The camera nose of a small quadcopter has two upright aluminium walls. Two identical bars tie them together, one low at the front and one above the camera.

Requirements, measured from the bar's middle along its axis:
- The walls' inner faces lie at ±12.5 mm and must be held at that distance. Each wall is 2.5 mm thick and may be recessed round the axis by up to 1 mm.
- An M2 screw comes through each wall on the axis; the longest reaches to 8.6 mm from the middle.
- The bar must not turn while its second screw is driven.
- At rest, the camera comes within 2.9 mm of the upper bar's axis, and it needs 0.8 mm free to float.
- The nose weighs 75 g and pulls with 3.5 N at full thrust.
- Dry air, 0 to 40 °C.
- Yearly need: 10,000.

The camera fixes the diameter: 2.9 mm less 0.8 mm of float leaves a radius of 2.1 mm, so the bar is 4.2 mm thick. That still puts 1.1 mm of metal round an M2 thread, ample for a few newtons. It is turned from 6061-T6 bar and anodised.

The length is 26.6 mm, so each end sinks 0.8 mm into its wall. A flat there, 1.5 mm from the axis, keys into a matching seat and stops the bar turning; 0.5 mm of metal remains over the thread. The flat is 0.9 mm long, a little more than the seat is deep, so the bar bears on its end face and sets the walls' distance.

Each end is drilled 6.2 mm and threaded 5.2 mm deep, past the tip of the longest screw. The edges have 0.2 mm chamfers. A third flat, 11 mm long with sloping run-outs, is milled in the middle, turned 55 degrees from the others.

The model, in CadQuery:

```python
"""Cross bar."""

from math import radians, tan
import cadquery as cq

SIDES = (1, -1)
M2 = 2
M2_PILOT = 1.6
CAGE_IN = 12.5
BAR_D = 4.2
BAR_FLAT, BAR_FLAT_L, BAR_FLAT_TURN, BAR_RAMP = 1.5, 11, 55, 30  # from the axis; the middle flat's length, its turn from the ends' flats, and its run-out
BAR_SEAT = 0.8


def level(z):
    return cq.Workplane("XY", origin=(0, 0, z))


BAR_THREAD, BAR_DRILLED, BAR_CHAMFER = 5.2, 6.7, 0.2
BAR_END, BAR_KEY_L = CAGE_IN + BAR_SEAT, BAR_SEAT + 0.1


def make_cross_bar():
    """The flats at its ends face +x."""
    half, run = BAR_FLAT_L / 2, 1 / tan(radians(BAR_RAMP))
    bar = cq.Workplane("XY").cylinder(2 * BAR_END, BAR_D / 2).edges("%CIRCLE").chamfer(BAR_CHAMFER)
    middle = [(BAR_FLAT, -half), (BAR_FLAT, half), (BAR_FLAT + 1, half + run), (BAR_FLAT + 1, -half - run)]
    bar = bar.cut(
        cq.Workplane("XZ")
        .polyline(middle)
        .close()
        .extrude(BAR_D, both=True)
        .rotate((0, 0, 0), (0, 0, 1), BAR_FLAT_TURN)
    )
    for s in SIDES:
        end = level(s * BAR_END)
        bar = bar.cut(
            end.moveTo(BAR_FLAT, 0)
            .rect(BAR_D, 2 * BAR_D, centered=(False, True))
            .extrude(-s * BAR_KEY_L)
        )
        for d, depth in ((M2, BAR_THREAD), (M2_PILOT, BAR_DRILLED - 0.5)):
            bar = bar.cut(level(s * BAR_END).circle(d / 2).extrude(-s * depth))
    return bar


result = make_cross_bar()
```
